One hand in a glove turns this crank to clamp a guardrail post on its slab, pushing with about 100 N; the clamp needs at least 7 N m. It drives a round hub, 22.2 mm in diameter and 15 mm high. Take the hub's axis as datum, 8 mm above its underside: guardrail planks pass 28 mm below that point, and the crank must sweep clear of them. A 5 mm pin runs through the hub at that height, square to the crank's arm, and has to be driven out for cleaning. The hand holds a soft sleeve, 36 mm long, with a recess 12 mm wide and 2 mm high at its closed end to catch on the handle. Rain and knocks; 4,000 a year.

For 7 N m from 100 N the handle must stand at least 70 mm out; I set 76 mm. The handle turns upwards, so nothing hangs lower over the planks than the bar's own underside, 5.6 mm below its centre line.

One S355 round bar of 11.1 mm does everything. At the hub it bends with 7,600 / 135 = 56 MPa. It is kinked round the hub and hugs it over 120 degrees, which gives the weld a long seam. All bends share one radius, 16.7 mm on the centre line or 1.5 bar diameters, so one former serves. The bar runs on to a tail 80 mm from the axis.

A 5 mm hole through the kink lines up with the pin, so a punch can reach it. The handle's end, 61 mm up, is upset to 12.5 x 2 mm to hold the sleeve. The crank is zinc plated after welding.

The part in OpenSCAD (millimetres):

```openscad
// Crank. Tail, kink, arm and upturned handle; origin: on the hub's axis, 8 mm above its underside.

$fn = 96;

INCH = 25.4;
PIN_D = 5;
HUB_D = 7 / 8 * INCH;
BAR = 7 / 16 * INCH;
BEND_R = (HUB_D + BAR) / 2;
KINK = 60;                  // the bar is kinked round the hub's back
KINK_HALF = 2 * BEND_R * sin(KINK);
CRANK_R = 76;
CRANK_TAIL = 80;
CRANK_UP = 61;
BARB_D = 12.5;              // upset head that keeps the grip on
BARB_H = 2;

eps = 0.01;                 // overlap of joined lengths of bar
lap = 0.1;                  // the same between bends, in degrees

// bar bent about the z axis, from the x axis on
module bend(angle) {
    rotate_extrude(angle = angle)
        translate([BEND_R, 0])
            circle(d = BAR);
}

// straight bar along x
module straight(from, to) {
    translate([from, 0, 0])
        rotate([0, 90, 0])
            cylinder(d = BAR, h = to - from);
}

module kink() {
    for (side = [0, 1])
        mirror([side, 0, 0])
            translate([-KINK_HALF, BEND_R, 0])
                rotate(-90)
                    bend(KINK);
    rotate(90 - KINK - lap)
        bend(2 * (KINK + lap));
}

module handle() {
    translate([CRANK_R - BEND_R, 0, BEND_R])
        rotate([90, 0, 0])
            rotate(-90)
                bend(90);
    translate([CRANK_R, 0, BEND_R - eps])
        cylinder(d = BAR, h = CRANK_UP - BEND_R);
}

module barb() {
    translate([CRANK_R, 0, CRANK_UP - BARB_H])
        cylinder(d = BARB_D, h = BARB_H);
}

module crank() {
    difference() {
        union() {
            straight(-CRANK_TAIL, -KINK_HALF + eps);
            kink();
            straight(KINK_HALF - eps, CRANK_R - BEND_R + eps);
            handle();
            barb();
        }
        // the hub's pin is driven out through the kink
        rotate([90, 0, 0])
            cylinder(d = PIN_D, h = 4 * BEND_R, center = true);
    }
}

crank();
```
